Short scissors raise the lifting beams of a pallet robot. At one upper corner of each scissor, two arms swing on a pin fixed under the beam; this block holds that pin.

Datum: the beam's underside.
- Pin: 14.96 mm in diameter, across the beam, its axis 22 mm below the datum.
- The arms run against hardened shims on both sides of the block, and the shims' inner faces are 70 mm apart.
- The beam above is a 6 mm steel plate whose top must stay flush. It is reached from above.
- With the beam lowered, a fixed block stands 20 mm below the pin's axis.
- Load: up to 3.6 kN downward from the beam, and 950 N lengthwise in an emergency stop.
- Slow movement, indoors. 200 a year.

Most of the load presses the block against the beam, so strength is not the problem: 3.6 kN on a 15 × 70 mm bore is only 3.4 MPa. That allows 6061 aluminium, milled in three set-ups with the pin bore reamed, and then anodised.

The 70 mm width is set by the shims. I make the block 44 mm long, which leaves room for two rows of screws clear of the bore. Four blind M5 threads in the top, 58 × 30 mm apart and 11.5 mm deep, take countersunk screws from above, so the beam stays flush.

Below the pin's axis the block continues for 12 mm. That leaves 4.5 mm of metal under the bore and 8 mm of air over the fixed block when the beam is down. The two lower edges are chamfered by 8 mm.

CAD program (build123d, mm):

```python
"""Upper pivot."""

from build123d import *

BEAM_Z = 398
PLATE_T = 6
CEILING_Z = BEAM_Z - PLATE_T
HIGH_Z = 370
ARM_T = 8
PIN_D = 15
END_PLAY = 0.1
PIN_SHIM = 0.5
BUSH_WALL = 1
INNER_X = 27
ARM_SEAT = BUSH_WALL + PIN_SHIM + END_PLAY
OUTER_X = INNER_X + ARM_T + ARM_SEAT
OUTER_GAP = 2 * (OUTER_X - ARM_SEAT)
UPPER_SCREWS = [(x, y) for x in (-29, 29) for y in (-15, 15)]
PITCH = {3: 0.5, 4: 0.7, 5: 0.8, 6: 1, 8: 1.25, 10: 1.5, 12: 1.75}
LEAD_IN = 0.5
UP = (0, 0, 1)
BELOW = (Align.CENTER, Align.CENTER, Align.MAX)
SIDES = (-1, 1)


def spot(point, normal=UP, x_dir=None):
    """A place on a face, its z along the face's normal."""
    return Location(Plane(point, x_dir=x_dir, z_dir=normal))


def level(points, z, normal=UP):
    return [spot((x, y, z), normal) for x, y in points]


def drilled(d, places, depth):
    with Locations(*places):
        Cylinder(d / 2, depth, align=BELOW, mode=Mode.SUBTRACT)


def tapped_blind(m, places, depth):
    """A blind thread, with two pitches of pilot hole under it."""
    drilled(m, places, depth)
    drilled(round(m - PITCH[m] + 0.01, 1), places, depth + 2 * PITCH[m])


def bevelled(d, places, size=LEAD_IN):
    with Locations(*places):
        Cone(d / 2, d / 2 + size, size, align=BELOW, mode=Mode.SUBTRACT)


def block(xs, ys, zs, mode=Mode.ADD):
    with Locations((xs[0], ys[0], zs[0])):
        Box(xs[1] - xs[0], ys[1] - ys[0], zs[1] - zs[0], align=Align.MIN, mode=mode)


def about(size):
    return -size / 2, size / 2


def pin_bore(width, z, d=PIN_D):
    """The reamed bore of a pivot pin, along x."""
    ends = [spot((s * width / 2, 0, z), (s, 0, 0)) for s in SIDES]
    drilled(d, ends[:1], width)
    bevelled(d, ends)


with BuildPart() as pivot:
    drop = CEILING_Z - HIGH_Z
    block(about(OUTER_GAP), about(44), (-drop - 12, 0))
    chamfer(pivot.edges().filter_by(Axis.X).group_by(Axis.Z)[0], 8)
    pin_bore(OUTER_GAP, -drop)
    tapped_blind(5, level(UPPER_SCREWS, 0), 11.5)

result = pivot.part
```
